- Carries a motor's rotor, drives a gear at one end and holds a brake hub at the other. 2,800 rpm; 1.9 N m rated, 4.1 peak; braking 4 N m.
- Datum: gear-side face of the front bearing, positive toward the brake.
- Gear: 77 teeth at −28.5 to −14.5, module 1, right-hand 16.03°, shift −0.4, centre distance 46.3 mm, ratio 77:12.
- Front bearing 17 × 12 wide at 0, held by a circlip on its gear side; seal for a 22 mm shaft at 14.5 to 21.5.
- Rotor core, 24 mm bore, 63.5 to 183.5.
- Rear bearing 15 × 11 wide at 219.5.
- Brake hub, 14 mm bore, 238.5 to 251.5, key 5 × 5 × 10, circlip behind.
- Teeth can't be ground or crowned. 3,000 a year.

Uncrowned teeth suffer when their shaft bends, and this pinion overhangs its bearing by 27.5 mm. Its root is only 10.8 mm across, too thin to bore, so pinion and shaft are one piece. Behind the teeth a 10.7 mm neck runs for 2 mm, then a 15 mm arc swells to the 17 mm bearing seat. The arc follows the hob's own run-out, so the stiffness costs no tooth length. At peak torque the bending is highest 2.5 mm into the arc, where 708 N × 12.5 mm on 11.1 mm gives 66 MPa; the thrust adds a little.

From there the steps suit assembly. The rotor, pressed on 24.03 mm, and the 15 mm bearing go on from the brake end against 26 and 19 mm shoulders. The front bearing goes on from the gear end, against the 22 mm seal track. The shaft is turned in 16MnCr5, hobbed, and case hardened from the pinion through the seal track, which would wear under the lip if it were soft. Its seats are ground, and the seal track is plunge-ground, so that no spiral marks pump grease past the lip.

CAD program (CadQuery, mm):

```python
"""Rotor shaft. Stations are z, positive toward the brake; the brief's datum, the gear-side face of the front bearing, is at z = 36.5."""

from math import acos, atan, cos, degrees, pi, radians, sin, sqrt, tan
import cadquery as cq

BEARING_FIT = 0.01  # k6 journals
PRESS_FIT = 0.03  # rotor core on the shaft
SPIGOT_PLAY = 0.04
LEAD_IN = 0.5
BEARINGS = {"6201": (12, 32, 10), "6202": (15, 35, 11), "6203": (17, 40, 12), "6205": (25, 52, 15)}
ROTOR_FRONT, ROTOR_REAR = BEARINGS["6203"], BEARINGS["6202"]
ROTOR_SEAL = (22, 40, 7)
SPACER = 2
MOTOR_Y, MID_Y = 108.5, 62.2
MODULE_1, PINION_1, WHEEL_1, SHIFT_1, FACE_1 = 1, 12, 77, 0.4, 14
HELIX_1 = degrees(acos(MODULE_1 * (PINION_1 + WHEEL_1) / 2 / (MOTOR_Y - MID_Y)))
PRESSURE_ANGLE, BACKLASH, TOOTH_CHAMFER = 20, 0.06, 0.8
TIP_CUT = 0.15  # the pinion's tips are shortened, so that their lands keep a tough core under the case
MOTOR_PINION = (MODULE_1, PINION_1, -HELIX_1, SHIFT_1, TIP_CUT)
FIRST_HUB = 16
BRAKE_KEY = (5, 5, 10, 3, 2.3)
REAR_DEPTH = 30
CASE_WALL = 5
NECK_AT = 48.5
FLOOR_RELIEF = 0.5
SEAT_PROUD = 1
REAR_BEARINGS_AT = REAR_DEPTH - CASE_WALL - SEAT_PROUD
FIRST_WHEEL_AT = REAR_BEARINGS_AT - SPACER - FIRST_HUB
FIRST_TEETH_AT = FIRST_WHEEL_AT + FIRST_HUB - FACE_1
MOTOR_PINION_AT, MOTOR_PINION_FACE = FIRST_TEETH_AT - 1, FACE_1 + 2
FRONT_SHIELD_L = 27.5
FRAME_L = 171.5
REAR_SHIELD_L = 24
SHIELD_WALL = 4.5
FRONT_SHOULDER = 2.5
PILOT_L = 2.5
WAVE_GAP = 2
STATOR_AT = 100
STACK = 120
ROTOR_SEAT_D = 24
ROTOR_COLLAR_D = 26
ROTOR_TAIL_D = 19
PINION_NECK_D, PINION_NECK_L, BLEND_R = 10.7, 2, 15  # from the teeth's roots the shaft swells to the bearing, along the hob's run-out
SHAFT_CLIP = (16.2, 1.1, 1, 21)
HUB_CLIP = (13.4, 1.1, 1, 18)
FRAME_AT = NECK_AT + FRONT_SHIELD_L
REAR_SHIELD_AT = FRAME_AT + FRAME_L
CAP_AT = REAR_SHIELD_AT + REAR_SHIELD_L
BRAKE_AT = CAP_AT + PILOT_L
ROTOR_FRONT_AT = NECK_AT - ROTOR_FRONT[2]
ROTOR_SEAL_AT = NECK_AT + FRONT_SHOULDER
WAVE_AT = BRAKE_AT - SHIELD_WALL - FLOOR_RELIEF - WAVE_GAP
ROTOR_REAR_AT = WAVE_AT - ROTOR_REAR[2]
HUB_L = 13
HUB_BORE = 14
HUB_AT = BRAKE_AT + 1


def polar(r, angle):
    return (r * cos(radians(angle)), r * sin(radians(angle)))


def pitch_r(gear):
    module, teeth, helix, *_ = gear
    return module * teeth / 2 / cos(radians(helix))


def tip_r(gear):
    return pitch_r(gear) + gear[0] * (1 + gear[3]) - gear[4]


def root_r(gear):
    return pitch_r(gear) - gear[0] * (1.25 - gear[3])


def twist(gear, length):
    return degrees(length * tan(radians(gear[2])) / pitch_r(gear))


def half_tooth(gear, r):
    """Half the angle that an involute tooth takes up at radius r, in degrees."""
    module, teeth, helix, shift, _ = gear
    angle = atan(tan(radians(PRESSURE_ANGLE)) / cos(radians(helix)))
    there = acos(min(pitch_r(gear) * cos(angle) / r, 1))
    return degrees(pi / 2 / teeth + (shift * module * tan(angle) - BACKLASH / 2) / pitch_r(gear) + tan(angle) - angle - tan(there) + there)


def teeth(gear, z, face):
    """A helical gear from z up, with a tooth on +x at its lower face; its teeth are chamfered at that end, by which they slide in."""
    module, count, helix, *_ = gear
    base = pitch_r(gear) * cos(atan(tan(radians(PRESSURE_ANGLE)) / cos(radians(helix))))
    foot, tip, step = max(base, root_r(gear) + 0.35 * module), tip_r(gear), 360 / count
    radii = [foot + (tip - foot) * k / 4 for k in range(5)]
    outline = cq.Workplane("XY", origin=(0, 0, z)).moveTo(*polar(foot, -half_tooth(gear, foot)))
    for k in range(count):
        rising = [polar(r, k * step - half_tooth(gear, r)) for r in radii]
        falling = [polar(r, k * step + half_tooth(gear, r)) for r in reversed(radii)]
        outline = (
            outline.spline(rising[1:], includeCurrent=True)
            .threePointArc(polar(tip, k * step), falling[0])
            .spline(falling[1:], includeCurrent=True)
            .threePointArc(polar(root_r(gear), (k + 0.5) * step), polar(foot, (k + 1) * step - half_tooth(gear, foot)))
        )
    rim = outline.close().twistExtrude(face, twist(gear, face))
    c = TOOTH_CHAMFER
    chamfer = (
        cq.Workplane("XZ")
        .polyline([(tip - 2 * c, z - c), (tip + c, z + 2 * c), (tip + c, z - c)])
        .close()
        .revolve(360, (0, 0), (0, 1))
    )
    return rim.cut(chamfer)


def key_seat(key, shaft_d, middle):
    """What the end mill takes from a shaft for a key on +x."""
    width, height, length, depth, _ = key
    return cq.Workplane("YZ", origin=(shaft_d / 2 - depth, 0, middle)).slot2D(length, width, 90).extrude(height)


def shaft_points(steps, start):
    """The outline of a shaft from its steps: (diameter, station where it ends, chamfer at its start, chamfer at its end)."""
    points = []
    for d, end, first, last in steps:
        points += [(d / 2 - first, start), (d / 2, start + first)] if first else [(d / 2, start)]
        points += [(d / 2, end - last), (d / 2 - last, end)] if last else [(d / 2, end)]
        start = end
    return points


BLEND_AT = MOTOR_PINION_AT + MOTOR_PINION_FACE + PINION_NECK_L


def blend_point(d):
    """Where the arc behind the motor pinion reaches a diameter, as radius and station."""
    return (d / 2, BLEND_AT + sqrt(BLEND_R ** 2 - (BLEND_R - (d - PINION_NECK_D) / 2) ** 2))


BLEND_END = blend_point(ROTOR_FRONT[0] + BEARING_FIT)
ROTOR_STEPS = [
    (ROTOR_FRONT[0] + BEARING_FIT, ROTOR_FRONT_AT + ROTOR_FRONT[2], 0, 0),
    (ROTOR_SEAL[0], ROTOR_SEAL_AT + ROTOR_SEAL[2] + 1.5, LEAD_IN, 0),  # seal track
    (ROTOR_COLLAR_D, STATOR_AT, 0, 0),
    (ROTOR_SEAT_D + PRESS_FIT, STATOR_AT + STACK + 1, 0, LEAD_IN),
    (ROTOR_TAIL_D, ROTOR_REAR_AT, 0, 0),
    (ROTOR_REAR[0] + BEARING_FIT, HUB_AT, 0, 0),
    (HUB_BORE - SPIGOT_PLAY, HUB_AT + HUB_L + 3, 0, LEAD_IN),
]
ROTOR_GROOVES = [(SHAFT_CLIP[0], ROTOR_FRONT_AT - SHAFT_CLIP[1], SHAFT_CLIP[1]), (HUB_CLIP[0], HUB_AT + HUB_L, HUB_CLIP[1])]
BRAKE_KEY_AT = HUB_AT + HUB_L / 2

neck, teeth_end = PINION_NECK_D / 2, BLEND_AT - PINION_NECK_L
shaft = (
    cq.Workplane("XZ")
    .moveTo(0, teeth_end)
    .lineTo(neck, teeth_end)
    .lineTo(neck, BLEND_AT)
    .tangentArcPoint(BLEND_END, relative=False)
    .polyline(shaft_points(ROTOR_STEPS, BLEND_END[1])[1:], includeCurrent=True)
    .lineTo(0, ROTOR_STEPS[-1][1])
    .close()
    .revolve(360, (0, 0), (0, 1))
)
for d, z, width in ROTOR_GROOVES:
    shaft = shaft.cut(cq.Workplane("XY", origin=(0, 0, z)).circle(ROTOR_COLLAR_D / 2).circle(d / 2).extrude(width))
shaft = shaft.cut(key_seat(BRAKE_KEY, HUB_BORE, BRAKE_KEY_AT))
shaft = shaft.union(teeth(MOTOR_PINION, MOTOR_PINION_AT, MOTOR_PINION_FACE))

result = shaft
```
